We measure the torque in a robot's two largest joints with a body between gear and link, which carries two independent strain gauge bridges. Design that body; 800 a year.

Datum is the gear's output flange: a flat face 78 mm across, with a spigot 30.97 mm across and 4 high, and a 6 mm pin 3 mm high at radius 25.5, 195°. Outside 78 mm the flange lies 0.7 mm lower. The link's face lies at 12 mm, a flat ring from 106 to 132 mm. Its 132 H7 bore reaches 4 mm back over the sensor, and it has a slip hole for an 8 mm pin at radius 59.5, 180°. Both neighbours can take screws, which are driven from the link's side. A small round circuit board stands on the middle, on four M2.5 posts on a 37 mm circle. The joint's cables pass through the hollow spigot and the middle of this board.

Torque is 281 N m lasting and 433 at peak. The body also bears 267 N m of tilt at rest and 320 in motion, reversing as the joint turns. Fitters must be able to get it off a tight spigot.

It must yield to torque and stand firm against tilt. Narrow, deep spokes do both, so I join a 78 mm hub to a rim of 106 mm bore with twelve spokes, 3.5 mm wide and 12 deep.

At 281 N m each spoke carries 281/(12 × 0.046) = 509 N. Where its root radius ends, that gives 509 × 4.25/24.5 = 88 MPa. The gauges, 2.5 mm long, begin there; at their middle it is 509 × 3/24.5 = 62 MPa, or about 0.3 per mille of strain. With tilt in motion I estimate some 230 MPa at the roots, still to be tested. It reverses for years, so I use tempered 42CrMo4, turned, with the windows milled to 2.75 mm corners.

Twelve M6 screws hold the hub, with sunk heads on a 64 mm circle. The spokes start between these counterbores and end at the rim's twelve M6 threads, where the metal is best held. Only the last few millimetres of the rim fit the link's bore, with 0.08 mm of play. Two M5 threads jack the body off.

The part in build123d (millimetres):

```python
"""Large torque sensor. z = 0 is the drive cartridge's seat on its housing: the output flange's face, the brief's datum, lies at z = 61, and the link's face at 73.
Narrow, deep spokes: they bend under torque and are stiff against tilt. At rated torque each bridge gives 0.7, 0.9 or 0.6 mV/V (large, medium, the others).
The large one bears the whole arm's tilt on J1: its spokes start between the hub's counterbores and end at the rim's screws.
J4, the fourth joint, has another sensor (LONG, not built here): there the forearm and payload stress the roots to 175 MPa, and a hard stop (230 N m of tilt, 57 of torque) to 540, of 750."""

import math
from build123d import *

class Sizes:
    """A named set of sizes."""

    def __init__(self, **sizes):
        self.__dict__.update(sizes)


LEAD_IN = 0.5
SLIDE = 0.08  # a pilot is so much under its H7 bore on the cartridges, the sensors' rims and the tool flange, which are exchanged by hand
PRESS, BEARING_FIT = 0.02, 0.01  # interference of a pin or hub, and of a bearing's ring
SLIP, PIN_LEAD = 0.03, 0.3  # the hole that slides over a dowel is reamed so much over; the chamfer of its mouth
PITCH = {2: 0.4, 2.5: 0.45, 3: 0.5, 4: 0.7, 5: 0.8, 6: 1}
TAP_DRILL = {2: 1.6, 2.5: 2.05, 3: 2.5, 4: 3.3, 5: 4.2, 6: 5}
CLEAR = {2: 2.4, 2.5: 2.9, 3: 3.4, 4: 4.5, 5: 5.5, 6: 6.6}
HEAD = {2: 3.8, 2.5: 4.5, 3: 5.5, 4: 7, 5: 8.5, 6: 10}  # ISO 4762
DOWN = (Align.CENTER, Align.CENTER, Align.MAX)
BALL_WIDTH, TAIL_BALL_WIDTH = 7, 4
BALL_Z = 1.5
CLIP = Sizes(z=BALL_Z + BALL_WIDTH, thick=0.8, wall=2, groove=0.9, deep=0.5)  # retaining ring in front of the inner ring of the motor's front bearing
SEAL_CONE = 30  # degrees: the shaft's nose opens the flange seal's lip (DIN 3760)
PIN_OUT = 0.4  # a dowel stands out by this share of its length
DIAMOND = Sizes(out=3, land=0.35, across=0.7)  # a sensor's pin: its head is shorter than the pilot, and bears on two lands; these two in diameters
STEP = 1  # height of the small pilots inside a cartridge
RELIEF = 0.7  # the sensor's rim stands so far off the output flange
STANDOFF = Sizes(m=2.5, across=4.5, stud=4, thread=4, hole=5, short=5, long=8, tall=18)
SENSOR_BOARD = Sizes(d=45, bore=13, pcd=37)


def cartridge(**given):
    """The sizes of one cartridge, with the stations along its axis."""
    s = Sizes(given=given, **given)
    s.kin = s  # the size whose motor and flange it takes
    s.hat_d = given.get("hat_d", s.split_d)  # bore of the flexspline's brim
    s.spoke_d = given.get("spoke_d", s.rim_bore)  # where the spokes end
    s.rim_pin_at = given.get("rim_pin_at", (s.rim_pcd / 2, 180))
    s.race_z = s.plate + s.brim
    s.spline_z = s.race_z + s.race
    s.flange_z = s.spline_z + s.spline
    s.sensor_z = s.flange_z + s.flange
    s.link_z = s.sensor_z + s.sensor
    s.stack_z = -1 - s.winding - s.stack
    s.sleeve_z = s.stack_z - s.winding - 2
    s.brake_z = s.sleeve_z - s.rear
    s.washer_z = s.brake_z + 1
    s.rear_ball_z = s.washer_z + s.washer.high
    s.reader_z = s.brake_z - s.brake_length
    s.ring_z = s.reader_z - 3.5
    s.tail_ball_z = s.reader_z - 0.5
    s.ring_top = s.tail_ball_z - 0.5
    s.tail_z = s.tail_ball_z + TAIL_BALL_WIDTH
    s.flats_z = s.brake_z - 0.5
    s.track_z = CLIP.z + CLIP.groove + s.land
    s.seal_z = s.track_z + 0.5
    s.wave_top = s.flange_z - STEP - 0.5
    s.wave_z = s.wave_top - s.spline
    s.cone_z = s.flange_z - STEP + s.seal_width
    s.nose_top = s.cone_z + round(s.cone / 2 / math.tan(math.radians(SEAL_CONE)) + 0.05, 1)
    s.tube_stop = s.nose_top + 0.5
    s.ring_seat = s.tube_seat - 0.8
    s.cap_pcd, s.cap_d = s.ball_d + 8, s.ball_d + 14
    s.ball_seat = (s.ball_d - BEARING_FIT) / 2
    s.rear_pcd = (s.stator_d + s.sleeve_d) / 2
    s.lead_r = (s.brake_d + s.stator_d) / 4
    return s


LARGE = cartridge(name="Large", gear=32, d=142, pcd=132, screw=5, plate=8, brim=4, race=24, split_d=116, teeth_d=81, spline=14, spline_d=110, spline_pcd=100,
                  flange=11, flange_d=113, hub_bore=31, hub_d=78, hub_pcd=64, hub_screw=6, hub_count=12, sensor=12, sensor_d=132, rim_bore=106, rim_pcd=119, rim_screw=6, rim_count=12, link=8,
                  spokes=12, spoke=3.5, spoke_root=2.75, spoke_start=15, gauge=2.5, mount_pin=(5, 12), hub_pin=(6, 12), hub_pin_r=25.5, rim_pin=(8, 12), jack=5, waist=(36, 16), pocket=4.5,
                  stator_d=110, stack=22, winding=6, gap_d=82, rotor_bore=68, sleeve_d=122, rear=6, rear_screw=3, journal=40, ball_d=52,
                  land=3.2, seal_d=47, wave=38, wave_flats=35.5, nose=35, cone=3, nose_seal_d=42, seal_width=4, brake_flats=37, tail=32,
                  shaft_bore=29, tube_d=26, tube_seat=25, tube_bore=22, brake_d=84, brake_length=18, brake_pcd=76, lip_d=156, lip_width=6, ring=12, outlet=7,
                  washer=Sizes(bore=45, thick=0.6, high=2.4, free=4.4))
MEDIUM = cartridge(name="Medium", gear=25, d=110, pcd=102, screw=4, plate=6, brim=3, race=20, split_d=90, teeth_d=64, spline=11, spline_d=86, spline_pcd=77,
                   flange=9, flange_d=88, hub_bore=28, hub_d=61, hub_pcd=49, hub_screw=5, hub_count=12, sensor=10, sensor_d=104, rim_bore=82, rim_pcd=93, rim_screw=5, rim_count=12, link=6,
                   spokes=8, spoke=2.5, spoke_root=2.75, spoke_start=22.5, gauge=2, mount_pin=(4, 12), hub_pin=(4, 10), hub_pin_r=19, rim_pin=(6, 12), jack=4, waist=(29, 12), pocket=3,
                   stator_d=80, stack=20, winding=5, gap_d=56, rotor_bore=40, sleeve_d=92, rear=6, rear_screw=3, journal=30, ball_d=42,
                   land=2.5, seal_d=37, wave=28, wave_flats=26, nose=25, cone=2.5, nose_seal_d=32, seal_width=4, brake_flats=27, tail=24,
                   shaft_bore=21, tube_d=19, tube_seat=18, tube_bore=15, brake_d=66, brake_length=18, brake_pcd=59, lip_d=122, lip_width=4, ring=10, outlet=6,
                   washer=Sizes(bore=35, thick=0.5, high=2, free=3.8))
SMALL = cartridge(name="Small", gear=20, d=90, pcd=84, screw=3, plate=4, brim=2, race=11, split_d=74, teeth_d=51, spline=6, spline_d=70, spline_pcd=62,
                  flange=7, flange_d=71, hub_bore=20, hub_d=42, hub_pcd=32, hub_screw=4, hub_count=8, sensor=8, sensor_d=70, rim_bore=54, rim_pcd=62, rim_screw=3, rim_count=8, link=5,
                  spokes=8, spoke=1.4, spoke_root=1.7, spoke_start=0, gauge=1.2, mount_pin=(3, 8), hub_pin=(3, 8), hub_pin_r=17, rim_pin=(4, 10), jack=3, waist=None, pocket=0,
                  stator_d=60, stack=10, winding=4, gap_d=41, rotor_bore=28, sleeve_d=70, rear=4, rear_screw=2.5, journal=20, ball_d=32,
                  land=1.5, seal_d=26, wave=18.5, wave_flats=17.3, nose=17, cone=2, nose_seal_d=23, seal_width=3, brake_flats=18.3, tail=18,
                  shaft_bore=14, tube_d=13, tube_seat=12, tube_bore=9.5, brake_d=49, brake_length=13, brake_pcd=43, lip_d=98, lip_width=2.5, ring=8, outlet=5,
                  washer=Sizes(bore=26.4, thick=0.4, high=1.6, free=3))
LONG = cartridge(**SMALL.given | dict(name="Long", d=110, pcd=104, race=15, split_d=94, hat_d=SMALL.split_d, spline=8.5, lip_d=MEDIUM.lip_d, lip_width=MEDIUM.lip_width,
                                      sensor=14, sensor_d=84, spoke=2, spoke_root=2.75, spoke_d=70, gauge=1.5, rim_screw=4, rim_pin=(4, 10), rim_pin_at=(38, 202.5), link=6))
SPOKE_SLOT, SPOKE_RELIEF = 6, 8  # on J4's sensor: the gap beside a spoke, and the width of the cut that keeps it off the link
LONG.kin = SMALL
LARGE.lengths = dict(mount=45, keeper=30, spline=30, hub=16, rim=20, rear=12, brake=25, reader=30)
MEDIUM.lengths = dict(mount=40, keeper=25, spline=25, hub=12, rim=16, rear=12, brake=25, reader=30)
SMALL.lengths = dict(mount=25, keeper=16, spline=16, hub=10, rim=12, rear=10, brake=16, reader=25)
LONG.lengths = SMALL.lengths | dict(mount=30, keeper=20, spline=20, hub=16, rim=16)
LARGE.rating = Sizes(motor=3.5, motor_peak=10, amps=15, rpm=2050, gear=281, gear_peak=433, tilt=580, brake=4, wire="AWG16", bearing=61808)
MEDIUM.rating = Sizes(motor=1.8, motor_peak=5, amps=12, rpm=3050, gear=140, gear_peak=204, tilt=258, brake=2, wire="AWG16", bearing=61806)
SMALL.rating = Sizes(motor=0.5, motor_peak=1.4, amps=4.5, rpm=3800, gear=34, gear_peak=57, tilt=93, brake=0.6, wire="AWG22", bearing=61804)
LONG.rating = Sizes(**vars(SMALL.rating) | dict(tilt=280))
LARGE.grams = dict(flexspline=235, circular=430, wave=370, outer=900, inner=925, stator=632, windings=265, rotor=248, balls=(33, 7), brake=430, disc=30, rings=(34, 9), reader=9, seals=(6, 4, 30))
MEDIUM.grams = dict(flexspline=118, circular=197, wave=185, outer=442, inner=434, stator=345, windings=130, rotor=165, balls=(26, 4), brake=255, disc=19, rings=(27, 6), reader=7, seals=(4, 3, 14))
SMALL.grams = dict(flexspline=55, circular=76, wave=67, outer=161, inner=164, stator=100, windings=48, rotor=46, balls=(18, 3), brake=97, disc=8, rings=(21, 4), reader=4, seals=(3, 2, 5))
LONG.grams = SMALL.grams | dict(flexspline=110, circular=108, wave=95, outer=278, inner=438)
POWER_DRIVE = Sizes(name="Large drive board", long=108, wide=48, corner=16, holes=[(-50, 13), (50, 13), (-36, 53), (36, 53)])
WRIST_DRIVE = Sizes(name="Small drive board", long=92, wide=39, corner=12, holes=[(-42, 24), (42, 13), (-32, 44), (14, 44)])
LARGE.board, MEDIUM.board, SMALL.board, LONG.board = POWER_DRIVE, POWER_DRIVE, WRIST_DRIVE, WRIST_DRIVE


def polar(r, angle):
    return r * math.cos(math.radians(angle)), r * math.sin(math.radians(angle))


def bolt_circle(pcd, count, start=0):
    return [polar(pcd / 2, start + 360 * k / count) for k in range(count)]


def chamfered(points):
    """An outline in which each corner (r, z, c) is broken by c."""
    out = []
    for before, (r, z, *c), after in zip(points[-1:] + points[:-1], points, points[1:] + points[:1]):
        for other in (before, after) if c else ():
            k = c[0] / math.dist(other[:2], (r, z))
            out.append((r + (other[0] - r) * k, z + (other[1] - z) * k))
        if not c:
            out.append((r, z))
    return out


def outline(points, plane):
    """A closed outline on a plane; a corner (x, y, r) is rounded by r."""
    with BuildSketch(plane) as shape:
        with BuildLine():
            Polyline(*[p[:2] for p in points], close=True)
        make_face()
        for x, y, *radius in points:
            if radius:
                fillet(shape.vertices().sort_by_distance((x, y, 0))[0], radius[0])
    return shape.sketch


def through_axis(plane):
    return Plane(plane.origin, x_dir=plane.x_dir, z_dir=-plane.y_dir)


def spin(points, plane=Plane.XY, mode=Mode.ADD):
    """Revolves the half section (r, z) about the plane's normal."""
    revolve(outline(points, through_axis(plane)), Axis(plane.origin, plane.z_dir), mode=mode)


def drilled(plane, points, d, depth):
    """Holes that go in against the plane's normal."""
    with Locations(plane), Locations(*points):
        Cylinder(d / 2, depth, align=DOWN, mode=Mode.SUBTRACT)


def drill_depth(m, depth):
    return depth + 3 * PITCH[m]


def tapped(plane, points, m, depth):
    """Blind threads, drilled three pitches deeper."""
    drilled(plane, points, TAP_DRILL[m], drill_depth(m, depth))
    drilled(plane, points, m, depth)


def reamed(plane, points, d, depth):
    """Blind pin holes, drilled a little deeper."""
    drilled(plane, points, round(d) - 0.2, depth + 1)
    drilled(plane, points, d, depth)


def pin_seat(pin, out=None):
    """Diameter and depth of the hole that a dowel is pressed into."""
    return pin[0] - PRESS, pin[1] - (out or PIN_OUT * pin[1]) + 0.3


def slip_holes(plane, points, pin, depth):
    """Reamed and chamfered holes that slide over a dowel."""
    mouth = (pin[0] + SLIP) / 2 + PIN_LEAD
    drilled(plane, points, pin[0] + SLIP, depth)
    with Locations(plane), Locations(*points):
        Cone(0, mouth, mouth, align=DOWN, mode=Mode.SUBTRACT)


def level(z):
    return Plane.XY.offset(z)


def underside(z, plane=Plane.XY):
    return Plane(plane.offset(z).origin, x_dir=plane.x_dir, z_dir=-plane.z_dir)


def rim_holes(s):
    return bolt_circle(s.rim_pcd, s.rim_count, 180 / s.rim_count)


def rim_pins(s, turn=0):
    r, angle = s.rim_pin_at
    return [polar(r, angle + turn)]


hub_holes = lambda s: bolt_circle(s.hub_pcd, s.hub_count, 22.5 if s.kin is SMALL else 0)
hub_pins = lambda s: [polar(s.hub_pin_r, 180 if s.kin is SMALL else 195)]
jack_holes = lambda s: bolt_circle(2 * s.hub_pin_r, 2, 90 if s.kin is SMALL else 105)
POST_HOLES = bolt_circle(SENSOR_BOARD.pcd, 4, 45)
sunk = lambda m: (HEAD[m] + 0.5, m + 0.3)


def from_below(points):
    return [(x, -y) for x, y in points]


def sensor_windows(s):
    with BuildSketch(level(s.sensor_z)) as windows:
        Circle(s.rim_bore / 2)
        if s.spoke_d > s.rim_bore:
            with PolarLocations(s.spoke_d / 2, s.spokes):
                Rectangle(s.rim_bore / 2, s.spoke + 2 * SPOKE_SLOT)
            Circle(s.spoke_d / 2, mode=Mode.INTERSECT)
        Circle(s.hub_d / 2, mode=Mode.SUBTRACT)
        with PolarLocations(s.rim_bore / 2, s.spokes):
            Rectangle(s.rim_bore, s.spoke, mode=Mode.SUBTRACT)
        fillet(windows.vertices(), s.spoke_root)  # milled, not wire-cut
    return windows.sketch.rotate(Axis.Z, s.spoke_start)


def spoke_relief(s):
    """The radii between which the cutter's centre runs along a spoke that passes under the link."""
    return (s.rim_bore + SPOKE_RELIEF) / 2 - 1, (s.spoke_d - SPOKE_RELIEF) / 2 + 2


def sensor_profile(s):
    return chamfered([(s.hub_bore / 2, s.sensor_z, LEAD_IN), (s.sensor_d / 2 - 0.25, s.sensor_z, 0.3), (s.sensor_d / 2 - 0.25, s.link_z - 4), ((s.sensor_d - SLIDE) / 2, s.link_z - 3.5),
                      ((s.sensor_d - SLIDE) / 2, s.link_z, LEAD_IN), (s.hub_bore / 2, s.link_z, LEAD_IN)])


s = LARGE

with BuildPart() as sensor:
    spin(sensor_profile(s))
    extrude(sensor_windows(s), s.sensor, dir=(0, 0, 1), mode=Mode.SUBTRACT)
    top = level(s.link_z)
    drilled(top, hub_holes(s), CLEAR[s.hub_screw], s.sensor)
    drilled(top, hub_holes(s), *sunk(s.hub_screw))
    slip_holes(underside(s.sensor_z), from_below(hub_pins(s)), s.hub_pin, s.sensor)
    drilled(top, jack_holes(s), s.jack, s.sensor)
    drilled(top, rim_holes(s), s.rim_screw, s.sensor)
    reamed(top, rim_pins(s), *pin_seat(s.rim_pin, DIAMOND.out))
    tapped(top, POST_HOLES, STANDOFF.m, STANDOFF.hole)
    if s.spoke_d > s.rim_bore:
        start, end = spoke_relief(s)
        with BuildSketch(top):
            with PolarLocations((start + end) / 2, s.spokes, s.spoke_start):
                SlotCenterToCenter(end - start, SPOKE_RELIEF)
        extrude(amount=-RELIEF, mode=Mode.SUBTRACT)

result = sensor.part
```
